This part carries one pole's current along a low-voltage distribution board, from a feed terminal to several taps. Measure lengthwise from the midpoint between the board's two end stops.

- **End stops:** faces at ±165 mm.
- **Supports:** centred at ±125 mm, each 15 mm wide. Their slots are 20.5 mm high and 5.3 mm wide, with 0.8 mm corner radii, for a standard 20 x 5 mm flat section.
- **Terminals:** clamp across the 5 mm thickness on pads 16 mm high, centred on the height, anywhere between the supports.

It carries 315 A continuously in still, dry air at 35 °C and may reach 105 °C. Covers keep hands off it in service. Cables can pull with 100 N in any direction, anywhere between the supports, and can drag it against either stop; it must stay in both supports. It is fitted with bare hands. We need 20,000 a year, with no special tooling.

The slots and clamps settle the 20 x 5 mm outline; heat settles the metal. Copper in this section has 0.174 microohm per millimetre and should run at up to 80 °C at 320 A. Aluminium would lose 1.6 times as much heat.

A 100 N sideways pull at mid-span gives 77 MPa. That would bend annealed copper for good, so the bar is half hard.

It is 300 mm long. Pushed against the stop at -165 mm, it still reaches +135 mm, past the far support's outer face at +132.5 mm.

The long edges have a 1 mm radius, which clears the slot's 0.8 mm corners, is kind to hands and leaves 18 mm of flat for the 16 mm pads. There are no holes and no coating, so a terminal can clamp anywhere.

Drawn flat bar comes with this section and these edges. It only needs sawing square to length and brushing at the cut ends.

The part in CadQuery (millimetres):

```python
"""Busbar. The bar lies along x, about its own centre, with its wide faces upright."""

import cadquery as cq

HEIGHT = 20
THICKNESS = 5
EDGE_RADIUS = 1  # on the four long edges
LENGTH = 300

result = cq.Workplane("XY").box(LENGTH, THICKNESS, HEIGHT).edges("|X").fillet(EDGE_RADIUS)
```
